- The magnet body of a holding brake. It draws an armature against springs and carries the brake's fixed parts.
- Datum: its front face, toward the armature, which is 48 mm across and stands 0.15 mm off, or 0.25 mm when worn.
- Coil bobbin: 25.2 mm bore, 37.6 mm outside, 18 mm long, sunk 1 mm below the face. Hot and on low voltage it gives 250 ampere-turns. The aim is a pull of about 200 N when new.
- Six springs, 3 mm thick, 15.2 mm free, 2.91 N/mm, must each press with 14.7 N at the 0.15 mm gap.
- In front, three M2 screws reach in 3.65 mm, on a 43 mm circle at 30, 150 and 270 degrees.
- Behind, three M2.5 screws reach in 5.55 mm, on the same circle at 45, 165 and 285 degrees. The seat has a 48.15 mm pilot, 2 mm deep.
- Shaft 11.8 mm; length up to 25 mm; 20,000 a year.

This is a pot magnet, so permeability comes first. It is pressed from pure iron powder with the coil's groove in it; the holes are drilled and both faces ground. It is blackened against rust.

The groove runs from 25 to 38 mm diameter and is 19 mm deep. It leaves an inner pole of 358 mm² round a 13 mm bore. A pull of 200 N needs about 0.34 mWb, which is about 0.95 T in that pole and about 1.25 T where it enters the 3.5 mm floor. The body is 22.5 mm long.

The outer ring is 5 mm thick and carries all the holes on its middle. Six spring pockets, 3.2 mm wide and 10 mm deep, fit each spring at 10.15 mm: 5.05 x 2.91 = 14.7 N. M2 threads 4.5 mm deep lie between them, and M2.5 threads 6.5 mm deep come from the rear, well short of the pockets. The 48 mm outside enters the pilot.

The model, in CadQuery:

```python
"""Brake body."""

from math import cos, radians, sin, tan
import cadquery as cq

BRAKE_D = 48
BRAKE_BORE = 13
BRAKE_BODY_L = 22.5
BRAKE_CIRCLE = 43
BRAKE_THREAD = 6.5
MOUNT_ANGLE = 45
SPACER_ANGLE = 30
PLATE_THREAD = 4.5
POLE_D = 25
COIL_ROOM_D = 38
COIL_ROOM_L = 19
SPRINGS_N = 6
POCKET_D = 3.2
POCKET_DEPTH = 10


def lean(depth, angle):
    """How far a drafted wall moves over a depth."""
    return depth * tan(radians(angle))


def polar(r, angle):
    return r * cos(radians(angle)), r * sin(radians(angle))


def three(circle, angle):
    return [polar(circle / 2, angle + 120 * k) for k in range(3)]


TAPS = {2: 0.4, 2.5: 0.45, 3: 0.5, 5: 0.8}  # metric coarse pitches


def drill_depth(size, thread):
    return thread + 2.5 * TAPS[size]


def tapped(points, z, way, size, thread):
    """Tapped holes from the face at z, whose core hole runs on to a point of 140 degrees."""
    tip, deep = (size - TAPS[size]) / 2, drill_depth(size, thread)
    half = [(0, 0), (size / 2, 0), (size / 2, thread), (tip, thread), (tip, deep), (0, deep + lean(tip, 20))]
    hole = (
        cq.Workplane("XZ")
        .polyline([(r, z + way * h) for r, h in half])
        .close()
        .revolve(360, (0, 0, 0), (0, 1, 0))
        .val()
    )
    return cq.Workplane("XY").pushPoints(points).eachpoint(lambda loc: hole.moved(loc))


BRAKE_SCREWS, SPACERS = three(BRAKE_CIRCLE, MOUNT_ANGLE), three(BRAKE_CIRCLE, SPACER_ANGLE)
SPRINGS = [polar(BRAKE_CIRCLE / 2, 360 / SPRINGS_N * k) for k in range(SPRINGS_N)]

body = (
    cq.Workplane("XZ")
    .polyline([
        (BRAKE_BORE / 2, 0), (POLE_D / 2, 0), (POLE_D / 2, COIL_ROOM_L), (COIL_ROOM_D / 2, COIL_ROOM_L), (COIL_ROOM_D / 2, 0),
        (BRAKE_D / 2, 0), (BRAKE_D / 2, BRAKE_BODY_L), (BRAKE_BORE / 2, BRAKE_BODY_L),
    ])
    .close()
    .revolve(360, (0, 0, 0), (0, 1, 0))
)
pockets = cq.Workplane("XY").pushPoints(SPRINGS).circle(POCKET_D / 2).extrude(POCKET_DEPTH)

result = (
    body
    .cut(pockets)
    .cut(tapped(SPACERS, 0, 1, 2, PLATE_THREAD))
    .cut(tapped(BRAKE_SCREWS, BRAKE_BODY_L, -1, 2.5, BRAKE_THREAD))
)
```
